- Seats a round underwater lamp on the outside of a vehicle's side panel, so that its tilt can be set by hand.
- Datum: the pivot screw, on the panel's face. The lamp's axis runs parallel to the face, 20 mm out.
- The lamp has a 29 mm waist from 8 mm behind the pivot to 24 mm ahead of it; beyond, it swells to 32 mm.
- Two M3 × 14 screws of stainless steel 316 come through the 10 mm panel: the pivot, and one 19 mm ahead of it, which on some panels slides in an arc.
- A nylon tie, 2.5 mm wide and 1 mm thick, goes twice round lamp and part. It must not lie between part and panel.
- Load: a 20 N knock at the lens, 37 mm ahead of the pivot.
- Salt water. 2,000 a year.

The lamp must not roll or slip along, so the part is a block with a 29 mm hollow that fits its waist. It is 20 mm wide and 28.5 mm long, from 5 mm behind the pivot to 23.5 mm ahead. The lamp's thicker ends trap it lengthwise.

This section is the same from end to end, so I saw it from an extrusion in 6063-T6, which extrudes well. Only holes and slots are left to machine.

Under the lamp 5.5 mm of metal remains. Two M3 threads go through it, and the screws reach 4 mm in. The knock puts 20 × 37 / 19 = 39 N on the front screw.

Two slots cross the back between the screws, 5 mm wide and 1.3 mm deep. The 1 mm tie lies below the surface there, so the back sits flat on the panel and slides when the tilt is set. Anodising guards it against salt water, except in the threads: there the stainless screws rub through the coat, and the aluminium would corrode against them. So they go in with thread-locker, which fills the threads and keeps the water out. It must be of a kind that spares polycarbonate, for the lamp's lens is made of that. A screw that has been slackened to set the tilt needs fresh thread-locker, since turning it breaks the old.

The part in FreeCAD (millimetres):

```python
"""Light saddle. The origin lies on the lamp's axis, abreast of the pivot screw; z points ahead along the lamp, and x to the panel, whose face is at x = 20."""

import FreeCAD as App
import Part
from FreeCAD import Vector

FORE = Vector(1, 0, 0)
LIGHT_WAIST = 29
LIGHT_OFFSET = 20
LIGHT_SCREWS = 19
SADDLE_Z, TIE_Z = (-5, 23.5), (4.5, 14.5)


def rod(d, z0, z1):
    return Part.makeCylinder(d / 2, z1 - z0, Vector(0, 0, z0))


def block(x, y, z):
    """A box between the pairs of x, y and z."""
    return Part.makeBox(x[1] - x[0], y[1] - y[0], z[1] - z[0], Vector(x[0], y[0], z[0]))


def holes(d, depth, points, facing):
    """Holes that start at the points, in a face that looks toward `facing`."""
    return [Part.makeCylinder(d / 2, depth, Vector(*p), -facing) for p in points]


SADDLE_HALF, SADDLE_LIP, TIE_SLOT = 10, 12, (5, 1.3)

saddle = block((SADDLE_LIP, LIGHT_OFFSET), (-SADDLE_HALF, SADDLE_HALF), SADDLE_Z)
saddle = saddle.cut(rod(LIGHT_WAIST, *SADDLE_Z))
for z in TIE_Z:
    saddle = saddle.cut(block((LIGHT_OFFSET - TIE_SLOT[1], 22), (-12, 12), (z - TIE_SLOT[0] / 2, z + TIE_SLOT[0] / 2)))
for hole in holes(3, LIGHT_OFFSET - SADDLE_LIP, [(LIGHT_OFFSET, 0, z) for z in (0, LIGHT_SCREWS)], FORE):
    saddle = saddle.cut(hole)

result = saddle.removeSplitter()
Part.show(result)
```
